The shaft joins a small gear to its bearings in a toy quadcopter's rotor. Heights are in mm above the ground.

- Two bronze bushes, bore 2.0, at z 23.1 to 25.1 and 35.1 to 37.1.
- The gear is pressed on from z 37.1. Its bore is 1.92 and ends at z 44.4; its teeth lie at z 37.8 to 40. The gear drives the propeller directly, so the shaft carries no drive torque, but the gear must not work loose on it.
- A snap-on retainer to DIN 6799, size 1.5 and 0.4 thick, sits under the lower bush with 0.4 end play and carries 0.5 N of thrust.
- 5,600 rpm; side load at the teeth below 1 N; damp air and grass.
- 400,000 a year.

Strength is no issue in flight: 1 N at the teeth, 2.8 mm above the upper bush's middle, bends the shaft with 32 × 2.8 / (π × 1.96³) = 4 MPa. Wear and rust decide, so it is stainless 420, hardened and ground where it runs. At 1.96 mm the journal has 0.04 mm of clearance in the bushes.

At this volume the blanks are cut from wire and pointed in a header, and the knurl and groove are rolled before hardening. The straight knurl is 2.0 mm across and 6.2 mm long, and it bites into the gear's 1.92 mm bore.

The retainer's groove is 1.5 mm across and 0.45 mm wide, with its lower face at z 22.3, which gives the end play. The tail round it is reduced to 1.85 mm so that the groove can be rolled. That leaves a shoulder of 0.175 mm, enough for half a newton. Both ends are chamfered 0.25 mm to lead into bushes and gear.

The model, in CadQuery:

```python
"""Propeller shaft. Ground journal, a straight knurl for the gear and a groove for the retainer."""

import cadquery as cq

BUSH_BORE = 2
TUBE_Z = 23.2
LOWER_BUSH_Z = TUBE_Z - 0.1
GROOVE_D = 1.5
GROOVE_W = 0.45
CLIP_T = 0.4
END_PLAY = 0.4  # outlasts the stack of gear, pod and two bushes
CLIP_Z = LOWER_BUSH_Z - END_PLAY - CLIP_T
SHAFT_D, SHAFT_Z, SHAFT_TOP, KNURL_D, KNURL_Z = BUSH_BORE - 0.04, CLIP_Z - 0.9, 44.4, 2, 38.2
TAIL_D, TAIL_TOP, POINT = 1.85, CLIP_Z + GROOVE_W + 0.15, 0.25  # under the retainer's usual 2, so that the groove can be rolled

shaft = (
    cq.Workplane("XY", origin=(0, 0, SHAFT_Z))
    .circle(TAIL_D / 2)
    .extrude(TAIL_TOP - SHAFT_Z)
    .faces(">Z")
    .workplane()
    .circle(SHAFT_D / 2)
    .extrude(KNURL_Z - TAIL_TOP)
    .faces(">Z")
    .workplane()
    .circle(KNURL_D / 2)
    .extrude(SHAFT_TOP - KNURL_Z)
    .faces("<Z or >Z")
    .edges()
    .chamfer(POINT)
)

groove = (
    cq.Workplane("XY", origin=(0, 0, CLIP_Z))
    .circle(SHAFT_D)
    .circle(GROOVE_D / 2)
    .extrude(GROOVE_W)
)

result = shaft.cut(groove)
```
